The hip cover of a robot is two thin ABS shells that need something rigid inside to hold their shape and fix them to the frame.

Datum: the robot's middle axis; x to the sides, y to the rear.
- It hangs under a steel waist plate, whose underside is 884 mm above the floor. Four M4 screws come down through the plate at x = ±64, y = ±52, with nuts below.
- The shells' inner faces, just below that height, lie about 148.5 mm to each side, 95.5 ahead and 104.5 behind. They are glued on from front and rear.
- Two post flanges, 66 mm square with corners rounded to 8 mm, sit against the same underside at x = ±98, y = 0, with screws near their corners.
- It carries only the shells and a hand's knocks.
- 200 a year, indoors.

Since it only holds two shells, the former is a flat ring of 8 mm ABS sheet, cut on a CNC router with a 4 mm cutter. A laser would char the edge that is to be glued, and ABS gives off hydrogen cyanide under it. ABS bonds to the ABS shells, and 8 mm gives the glue a broad edge. No tool is needed for 200 a year.

Its outline follows the shells' inside with 0.2 mm for the bond line. The shells stand upright there, so a square-cut edge fits.

The opening takes both flanges with 1 mm to spare: it reaches 132 mm to each side and 34 mm ahead and behind. That leaves a rim of about 12 mm at its narrowest, beside the opening's front corners. In the middle the opening is longer, from 74 mm ahead to 80 mm behind. Four plain holes of 4.5 mm take the M4 screws.

The model, in build123d:

```python
"""Pelvis former; z = 0 is its underside, 876 mm above the floor."""

import math
from functools import cache
from build123d import *

SIDES = (1, -1)  # left (+x), right
FRONT, BACK = -1, 1
WALL = 2.5
GLUE = 0.2  # bond line
DRAFT = 1.5
CLEAR = {3: 3.4, 4: 4.5, 5: 5.5, 6: 6.6}  # clearance holes by thread
LEG_X = 98
PELVIS = ((718, -42, 42, 20, 30, 2.1, 2.3), (730, -80, 80, 48, 60, 2.1, 2.3), (752, -114, 114, 68, 80, 2.1, 2.3), (786, -135, 135, 81, 92, 2.1, 2.4), (830, -141, 141, 88, 98, 2.2, 2.5),
          (856, -143, 143, 91, 101, 2.3, 2.6), (872, -151, 151, 98, 107, 2.4, 2.7), (898, -151, 151, 98, 107, 2.4, 2.7))
FLANGE = 66
WAIST_PLATE_Z = 884
FORMER_T = 8
WAIST_SCREWS = (128, 104)


def sin(degrees):
    return math.sin(math.radians(degrees))


def tan(degrees):
    return math.tan(math.radians(degrees))


def grid(x, y, at=(0, 0)):
    """The corners of a rectangle x by y."""
    return [(at[0] + i * x / 2, at[1] + j * y / 2) for i in SIDES for j in SIDES]


def rounded(corners):
    """A face through corners (x, y) or (x, y, radius)."""
    spots, runs = [Vector(c[:2]) for c in corners], []
    for k, (corner, here) in enumerate(zip(corners, spots)):
        if len(corner) < 3 or not corner[2]:
            runs.append((here,))
            continue
        before, after = (spots[k - 1] - here).normalized(), (spots[(k + 1) % len(spots)] - here).normalized()
        half = before.get_angle(after) / 2
        reach = corner[2] / tan(half)
        runs.append((here + before * reach, here + (before + after).normalized() * (corner[2] / sin(half) - corner[2]), here + after * reach))
    edges = []
    for run, following in zip(runs, runs[1:] + runs[:1]):
        if len(run) > 1:
            edges.append(Edge.make_three_point_arc(*run))
        if (following[0] - run[-1]).length > 1e-6:
            edges.append(Edge.make_line(run[-1], following[0]))
    return upward(edges)


def upward(edges):
    face = Face(Wire(edges))
    return face if face.normal_at().Z > 0 else -face


def both_halves(half):
    """The corners of an outline that is symmetric about x = 0."""
    return [*half, *((-c[0], *c[1:]) for c in reversed(half))]


def arcs(points):
    """A chain of arcs through an odd number of points."""
    return [Edge.make_three_point_arc(*points[k:k + 3]) for k in range(0, len(points) - 2, 2)]


def rounds(points, d, mode=Mode.SUBTRACT):
    """Circles in the sketch being drawn."""
    with Locations(*points):
        Circle(d / 2, mode=mode)


@cache
def blend(rows):
    """The row at any share of the way through rows, on curves that never overshoot them."""
    rows = [(*r, 0)[:8] for r in rows]
    steps = [math.hypot(b[0] - a[0], max(abs(v - u) for u, v in zip(a[1:5], b[1:5]))) for a, b in zip(rows, rows[1:])]
    rates = [[(v - u) / h for u, v in zip(a, b)] for a, b, h in zip(rows, rows[1:], steps)]
    slopes = [rates[0], *([2 * p * q / (p + q) if p * q > 0 else 0 for p, q in zip(a, b)] for a, b in zip(rates, rates[1:])), rates[-1]]

    def row(share):
        way, k = share * sum(steps), 0
        while k < len(steps) - 1 and way > steps[k]:
            way, k = way - steps[k], k + 1
        t, h = way / steps[k], steps[k]
        return [(1 + 2 * t) * (1 - t) ** 2 * a + t * (1 - t) ** 2 * h * p + t * t * (3 - 2 * t) * b + t * t * (t - 1) * h * q for a, b, p, q in zip(rows[k], rows[k + 1], slopes[k], slopes[k + 1])]

    return row


def skin_spot(rows, side, share, turn):
    """A point of the front or back skin; turn runs from 0 to pi between its two partings."""
    along, low, high, front, back, full_front, full_back, slant = blend(rows)(share)
    deep, n = (back, full_back) if side == BACK else (front, full_front)
    if 0 < turn < math.pi:
        r = (abs(math.cos(turn)) ** n + math.sin(turn) ** n) ** (-1 / n)
        wide, out = r * math.cos(turn), r * math.sin(turn) * deep
    else:
        wide, out = (1, turn * deep) if turn <= 0 else (-1, (math.pi - turn) * deep)
    across = wide * ((high - low) / 2 - tan(DRAFT) * out)
    return (low + high) / 2 + across, side * out, along + slant * across


def under_skin(rows, side, share, turn, wall):
    """The point that lies wall under the skin, the way up the skin there, and the outward normal."""
    step = 0.004
    ahead, behind, left, right = (skin_spot(rows, side, share + i * step, turn + j * step) for i, j in ((1, 0), (-1, 0), (0, 1), (0, -1)))
    along = Vector(*(a - b for a, b in zip(ahead, behind)))
    normal = Vector(*(a - b for a, b in zip(left, right))).cross(along).normalized() * side
    return Vector(skin_spot(rows, side, share, turn)) - normal * wall, along, normal


def reaching(rows, side, turn, wall, beyond):
    """Where the line of the skin at turn first passes the test beyond."""
    low, high = 0, 1
    for _ in range(18):
        share = (low + high) / 2
        found = under_skin(rows, side, share, turn, wall)
        low, high = (low, share) if beyond(found[0]) else (share, high)
    return found


def inside_outline(rows, low, high, wall):
    """The outline of a flat former that fits inside both halves of a shell between two heights."""
    edges, ends = [], []
    for side in (BACK, FRONT):
        points = []
        for j in range(25):
            turn = math.pi * (0.01 + 0.98 * j / 24)
            spots = [reaching(rows, side, turn, wall + GLUE, lambda p: p.Z > z) for z in (low, (low + high) / 2, high)]
            points.append(min((Vector(p.X, p.Y) for p, *_ in spots), key=lambda p: p.dot(spots[1][2])))
        edges += arcs(points)
        ends.append((points[0], points[-1]))
    return upward(edges + [Edge.make_line(a, b) for a, b in zip(*ends)])


def waist_window():
    """The room for the posts' flanges and screws."""
    x, y = LEG_X + FLANGE / 2 + 1, FLANGE / 2 + 1
    return rounded(both_halves([(50, -74, 12), (50, -y, 4), (x, -y, 8), (x, y, 8), (50, y, 4), (50, 80, 12)]))


with BuildPart() as former:
    with BuildSketch():
        add(inside_outline(PELVIS, WAIST_PLATE_Z - FORMER_T, WAIST_PLATE_Z, WALL))
        add(waist_window(), mode=Mode.SUBTRACT)
        rounds(grid(*WAIST_SCREWS), CLEAR[4])
    extrude(amount=FORMER_T)

result = former.part
```
